Six APKT 160408 inserts (16.5 x 9.525 x 4.76 mm, 11° relief, 4.4 mm hole), each on an M4 x 11 countersunk screw, need a body that spaces them evenly at 76.2 mm cutting diameter, corners 50.8 mm ahead of its back face, to cut square shoulders clockwise as seen from the arbor. The back face meets a 49.5 mm shoulder with a 25.39 mm pilot 17.5 mm long and two opposite keys, 9.53 mm wide, 5 mm high and 17 to 24 mm from the axis; a 1/2-20 screw, 32 mm long under a 31 x 12.7 mm head, clamps with 35 kN and must enter the pilot by at least 15 mm. Two teeth at a time bear 2.7 kN each among chips and coolant, and the shop, which makes 1,500 a year, cannot mill a piece that has been through its own hardening furnace.

Seats milled before hardening would move in the furnace, and this shop cannot mill afterwards. The body is therefore turned from wear steel bought at 450 HB, and its teeth are cut last, from the ground bore and back face.

The bore is 19 mm deep, leaving 1.5 mm beyond the pilot. A 10 mm web carries the screw head 29 mm ahead of the back face, so the screw enters the pilot by 20.5 mm. The cross slot is 9.9 mm wide and 6 mm deep, so the keys never bottom.

At 73.6 mm across and 49.4 mm high, the body stays 1.3 to 1.4 mm behind the edges. Each seat has a floor and two 2.4 mm walls leaning at 11°. Drilled undercuts free the insert's base edges, and a 4.5 mm relief frees its idle corner. The tapped hole sits 0.1 mm toward the walls, so the screw draws the insert into them.

The part in build123d (millimetres):

```python
"""Cutter body."""

from math import cos, radians, tan
from build123d import *

FLOOR_R = 0.76  # at the floor of the cross slot
RELIEF_W = 2
RELIEF_DEPTH = 0.3
M4 = 4
M4_DRILL = 3.3
BORE_D, BORE_L, BORE_CHAMFER = 25.4, 19, 1  # in the cutter
CUT_D, CUT_H, TEETH, FIRST_TOOTH = 76.2, 50.8, 6, -90
HUB_D, HUB_H, HUB_CHAMFER, HUB_BLEND = 60, 10, 0.8, 4
BODY_D, BODY_H, FLARE_Z, FLARE_R = 73.6, 49.4, 29, 15
DISH_D, DISH_DEPTH, DISH_RAMP = 58, 0.7, 1.2
RECESS_D, RECESS_CHAMFER = 37, 0.5
WEB_Z, PASSAGE_D = 29, 14  # floor of the recess and hole for the arbor screw
KEYWAY_W, KEYWAY_DEPTH = 9.9, 6
INSERT_W, INSERT_L, INSERT_T = 9.525, 16.5, 4.76  # the 85 degree parallelogram, INSERT_T over the base
CLEARANCE = 11
END_ANGLE = 5
FLANK_SLOPE, END_SLOPE = tan(radians(CLEARANCE)), tan(radians(END_ANGLE))
WIPER_L, WIPER_ANGLE, WIPER_RAMP = 2.1, 4, 0.9  # the short edge that smooths the floor
EDGE_RISE = 0.5
CORNER_H = INSERT_T + EDGE_RISE
AXIAL_RAKE, RADIAL_RAKE = 2, -10
SEAT_YAW = 1.1  # sets the climbing edge square to the work
POCKET_DEPTH, POCKET_RUNOUT = 2.4, 2
GULLET = [(5.1, 17), (-18, 17), (-18, -39), (5.7, -19, 20), (8, -3, 50)]  # x, y and radius of its corners
CORNER_RELIEF_D, CORNER_RELIEF_AT, CORNER_RELIEF_DEPTH = 4.5, (3.2, -8.1), 1.2  # frees the idle corner
UNDERCUT_D = 1.8  # drilled along the foot of both walls, it frees the insert's base edges
SCREW_BIAS = 0.1  # the tapped hole lies toward both walls, so the head wedges the insert in
SCREW_AXIS = Pos(Vector(1, -1).normalized() * SCREW_BIAS)
SEAT_CBORE_D, SEAT_CBORE_DEPTH = 4.3, 2  # leads the screw in, lets it lean and keeps the thread off the seat
SEAT_TAP_DEPTH, SEAT_DRILL_DEPTH = 8.5, 14  # the drill comes out in the gullet behind


def corners(sketch, *places):
    """The vertices of a sketch at these places."""
    return [sketch.vertices().sort_by_distance(p)[0] for p in places]


def tooth(n):
    """The frame of tooth n: origin under the insert's middle, X inward, Y to the cutter's end, Z the way it cuts."""
    corner = Rot(Z=FIRST_TOOTH + n * 360 / TEETH) * Pos(CUT_D / 2, 0, CUT_H)
    rake = Rot(X=-AXIAL_RAKE) * Rot(Z=RADIAL_RAKE) * Plane((0, 0, 0), (-1, 0, 0), (0, 1, 0)).location
    (x, y), flare = insert_outline()[-1], EDGE_RISE * FLANK_SLOPE
    return corner * rake * Rot(Z=-SEAT_YAW) * Pos(flare - x, -flare - y, -CORNER_H)


def insert_outline():
    """The insert at the height INSERT_T; it is the same after half a turn."""
    x, foot = -INSERT_W / 2, WIPER_L + WIPER_RAMP
    y = INSERT_L / 2 - x * END_SLOPE
    end = [(-x, y - INSERT_W * END_SLOPE), (x + foot, y - foot * END_SLOPE),
           (x + WIPER_L, y + WIPER_L * tan(radians(WIPER_ANGLE))), (x, y)]
    return [(-u, -v) for u, v in end] + end


def pocket_outline(z):
    """The seat, z over its floor: walls at the insert's inner side and lower end, open at the other two."""
    inset = (INSERT_T - z) * FLANK_SLOPE
    inner, end = INSERT_W / 2 - inset, inset / cos(radians(END_ANGLE)) - INSERT_L / 2
    outer, top = -INSERT_W / 2 - POCKET_RUNOUT, INSERT_L / 2 + POCKET_RUNOUT
    return [(inner, end - inner * END_SLOPE), (inner, top), (outer, top), (outer, end - outer * END_SLOPE)]


def wall_feet():
    """Planes in the seat's inner corner, with Z along the foot of the side wall and of the end wall."""
    corner, side, _, end = map(Vector, pocket_outline(0))
    return [Plane(corner, (0, 0, 1), far - corner) for far in (side, end)]


hub, rim, bore, dish = HUB_D / 2, BODY_D / 2, BORE_D / 2, BODY_H - DISH_DEPTH
with BuildPart() as body:
    with BuildSketch(Plane.XZ) as section:
        Polygon((bore, 0), (hub, 0), (hub, HUB_H), (rim, FLARE_Z), (rim, BODY_H),
                (DISH_D / 2 + DISH_RAMP, BODY_H), (DISH_D / 2, dish), (RECESS_D / 2, dish),
                (RECESS_D / 2, WEB_Z), (PASSAGE_D / 2, WEB_Z), (PASSAGE_D / 2, BORE_L),
                (bore + RELIEF_DEPTH, BORE_L), (bore + RELIEF_DEPTH, BORE_L - RELIEF_W),
                (bore, BORE_L - RELIEF_W), align=None)
        fillet(corners(section, (rim, FLARE_Z)), FLARE_R)
        fillet(corners(section, (hub, HUB_H)), HUB_BLEND)
        chamfer(corners(section, (hub, 0)), HUB_CHAMFER)
        chamfer(corners(section, (bore, 0)), BORE_CHAMFER)
        chamfer(corners(section, (RECESS_D / 2, dish)), RECESS_CHAMFER)
    revolve(axis=Axis.Z)
    with BuildSketch(Plane.YZ):
        RectangleRounded(KEYWAY_W, 2 * KEYWAY_DEPTH, FLOOR_R)
    extrude(amount=rim, both=True, mode=Mode.SUBTRACT)

    # On each tooth: gullet, seat, corner relief, undercuts, tapped hole
    seats = [Plane(tooth(n)) for n in range(TEETH)]
    with BuildSketch(*[seat.offset(POCKET_DEPTH) for seat in seats]) as gullet:
        Polygon(*[corner[:2] for corner in GULLET], align=None)
        for x, y, radius in GULLET[-2:]:
            fillet(corners(gullet, (x, y)), radius)
    extrude(amount=rim, mode=Mode.SUBTRACT)
    with BuildSketch(*[seat.offset(INSERT_T) for seat in seats]):
        Polygon(*pocket_outline(INSERT_T), align=None)
    extrude(amount=-INSERT_T, taper=CLEARANCE, mode=Mode.SUBTRACT)
    with BuildSketch(*[seat.offset(-CORNER_RELIEF_DEPTH) for seat in seats]), Locations(CORNER_RELIEF_AT):
        Circle(CORNER_RELIEF_D / 2)
    extrude(amount=INSERT_T, mode=Mode.SUBTRACT)
    with BuildSketch(*[seat * foot.location for seat in seats for foot in wall_feet()]):
        Circle(UNDERCUT_D / 2)
    extrude(amount=INSERT_L, mode=Mode.SUBTRACT)
    with Locations(*[seat * SCREW_AXIS for seat in seats]):
        Hole(M4_DRILL / 2, SEAT_DRILL_DEPTH)
        Hole(M4 / 2, SEAT_TAP_DEPTH)
        Hole(SEAT_CBORE_D / 2, SEAT_CBORE_DEPTH)

result = body.part
```
